Closes the underside of an outdoor servo against water; 30,000 a year. Heights run from the base, x from its middle toward the output.

- Above it: a metal band, 40.3 x 20.2 mm, lower face at 5.8. Its recess is 1.5 deep, 1.1 inside the outline, with a 45° mouth that squeezes a 0.6 mm cord.
- Four 2 mm screws come from below at x ±17.2, y ±7.15 and clamp the whole case. Heads Ø3.8 x 1.65, each over a ring of 0.5 mm cord. Nothing may stand below the base.
- Motor at x −9.8: Ø16 down to 3.5, then Ø13.6 down to 1.5.
- Circuit board: 16.8 wide, underside at 11.0, pressed up by foam on this cover's floor against ledges at x 3 and 13 along both edges. It must not drop in a knock.
- The lead's rubber grommet is moulded in one with the 0.6 mm cord, so that this seal has no ends. It needs an opening 6.0 wide at the output end, from 4.5 up.

The motor's end cap comes down to 1.5 mm, and that sets the floor: 1.1 mm thick, with 0.4 mm left under the cap. I mould the cover in PA6-GF30 in a two-plate mould parted at the seam, with 0.6° of draft.

A neck 1.4 mm high and 1.0 mm thick (0.75 mm beside the motor) rises into the band, 1.15 mm inside the outline. It locates the cover and carries the cord, and the band's chamfer does the squeezing.

The screw heads sit in open corner notches 1.7 mm deep, which leaves them 0.05 mm above the base plane. Under each head a recess of 0.38 mm squeezes the 0.5 mm ring by 24%.

Four posts, 1.3 mm square at the foot, stand under the board's ledges and end at 10.8. They stay 0.2 mm clear of the board and catch it only in a knock. The grommet's notch is open at the top, so the grommet drops in before the case is closed.

CAD program (build123d, mm):

```python
"""Bottom cover."""

from typing import NamedTuple
from build123d import *

LENGTH, WIDTH, CORNER = 40.3, 20.2, 1.0
END, SIDE = LENGTH / 2, WIDTH / 2
BAND_LOW = 5.8
DRAFT = 1.0
FINE_DRAFT = 0.6
SCREW_X, SCREW_Y = 17.2, 7.15
SCREW_HOLE = 2.2
SCREW_BOSS = 1.9
SCREWS = [(i * SCREW_X, j * SCREW_Y) for i in (1, -1) for j in (1, -1)]
NECK_INSET, NECK_CORNER, LIP_INSET, LIP_HEIGHT = 1.15, 1.8, 2.15, 1.4
BASE_CHAMFER, HEAD_SEAT, HEAD_NOTCH = 0.9, 1.7, 2.2
BASE_FLOOR, NOTCH_WALL, NOTCH_ROOF = 1.1, 1.0, 3.2
RING_SEAT_D = 3.3
RING_SEAT_DEPTH = 0.38
POST_XS, POST_SIZE, POST_GAP = (3.0, 13.0), (1.3, 1.3), 0.2  # four posts catch the board in a knock


class Gear(NamedTuple):
    """An involute spur gear; its addendum is in modules."""
    module: float
    teeth: int
    shift: float
    backlash: float
    addendum: float = 1.0
    pressure_angle: float = 20

    @property
    def pitch_r(self):
        return self.module * self.teeth / 2

    @property
    def tip_r(self):
        return self.pitch_r + self.module * (self.addendum + self.shift)

    @property
    def root_r(self):
        return self.pitch_r - self.module * (1.25 - self.shift)


MOTOR_PINION, FIRST_WHEEL = Gear(0.3, 9, 0.45, 0.02, 0.9), Gear(0.3, 47, -0.45, 0.03)
THIRD_PINION, OUTPUT_WHEEL = Gear(0.4, 13, 0.5, 0.015, 0.95, 25), Gear(0.4, 42, -0.5, 0.015, 1.0, 25)
OUTPUT_X = 9.6
CENTRE_X = OUTPUT_X - OUTPUT_WHEEL.pitch_r - THIRD_PINION.pitch_r
MOTOR_X = CENTRE_X - FIRST_WHEEL.pitch_r - MOTOR_PINION.pitch_r
BREAK = 0.2
MOTOR_D = 16.0
BOARD_WIDTH = 16.8
BOARD_Z = 11.0
GROMMET_NOTCH = (6.0, 2.6)


def level(z):
    return Plane.XY.offset(z)


def drafted(plan, start, end, angle=DRAFT):
    """A plan extruded from one height to another; it narrows on the way by its draft."""
    way = 1 if end > start else -1
    with BuildPart() as prisms:
        for face in plan.faces():
            with BuildPart() as prism:
                extrude(level(start) * face, abs(end - start), dir=(0, 0, way))
                draft(prism.faces().filter_by(lambda f: f.bounding_box().size.Z > 0.01), Plane((0, 0, start), z_dir=(0, 0, way)), angle)
    return prisms.part


def discs(d, places):
    with BuildSketch() as circles:
        with Locations(*places):
            Circle(d / 2)
    return circles.sketch


def outline(inset=0.0):
    """The case's plan, or a line of its joints that lies so far inside it."""
    with BuildSketch() as plan:
        RectangleRounded(LENGTH - 2 * inset, WIDTH - 2 * inset, NECK_CORNER + NECK_INSET - inset if inset else CORNER)
    return plan.sketch


def neck(seam, way):
    """The neck that stands on a seam, upward (1) or downward (-1)."""
    with BuildPart() as lip:
        extrude(level(seam) * outline(NECK_INSET), LIP_HEIGHT, dir=(0, 0, way))
    return lip.part


def corner_blocks(radius):
    """Four blocks that fill the case's corners round the screws."""
    with BuildSketch() as blocks:
        with Locations(*[(x + 3 * x / SCREW_X, y + 3 * y / SCREW_Y) for x, y in SCREWS]):
            RectangleRounded(6 + 2 * radius, 6 + 2 * radius, radius)
    return blocks.sketch


def room(inset, radius):
    """The plan of a room inside the case, clear of the corner blocks."""
    with BuildSketch() as plan:
        Rectangle(LENGTH - 2 * inset, WIDTH - 2 * inset)
        add(corner_blocks(radius), mode=Mode.SUBTRACT)
        fillet(plan.vertices().filter_by(lambda v: abs(v.X) > END - inset - 0.01 or abs(v.Y) > SIDE - inset - 0.01), 0.3)
    return plan.sketch


top = BAND_LOW + LIP_HEIGHT
with BuildPart() as cover:
    add(drafted(outline(), BAND_LOW, 0, FINE_DRAFT))
    chamfer(cover.edges().group_by(Axis.Z)[0], BASE_CHAMFER)
    add(neck(BAND_LOW, 1))
    add(drafted(corner_blocks(HEAD_NOTCH), 0, HEAD_SEAT), mode=Mode.SUBTRACT)
    add(drafted(room(LIP_INSET, SCREW_BOSS), top, NOTCH_ROOF, FINE_DRAFT), mode=Mode.SUBTRACT)
    add(drafted(room(LIP_INSET, HEAD_NOTCH + NOTCH_WALL), top, BASE_FLOOR, FINE_DRAFT), mode=Mode.SUBTRACT)
    add(drafted(discs(MOTOR_D + 2 * BREAK, [(MOTOR_X, 0)]), top, NOTCH_ROOF, FINE_DRAFT), mode=Mode.SUBTRACT)
    with BuildSketch(mode=Mode.PRIVATE) as posts:
        with Locations(*[(x, s * (BOARD_WIDTH - POST_SIZE[1]) / 2) for x in POST_XS for s in (1, -1)]):
            Rectangle(*POST_SIZE)
    add(drafted(posts.sketch, BASE_FLOOR, BOARD_Z - POST_GAP, FINE_DRAFT))
    extrude(level(HEAD_SEAT) * discs(RING_SEAT_D, SCREWS), RING_SEAT_DEPTH, mode=Mode.SUBTRACT)
    extrude(level(HEAD_SEAT) * discs(SCREW_HOLE, SCREWS), top - HEAD_SEAT, mode=Mode.SUBTRACT)
    with BuildSketch(level(BAND_LOW - GROMMET_NOTCH[1] / 2)):
        with Locations((END, 0)):
            Rectangle(5, GROMMET_NOTCH[0])
    extrude(amount=GROMMET_NOTCH[1] / 2 + LIP_HEIGHT, mode=Mode.SUBTRACT)

result = cover.part
```
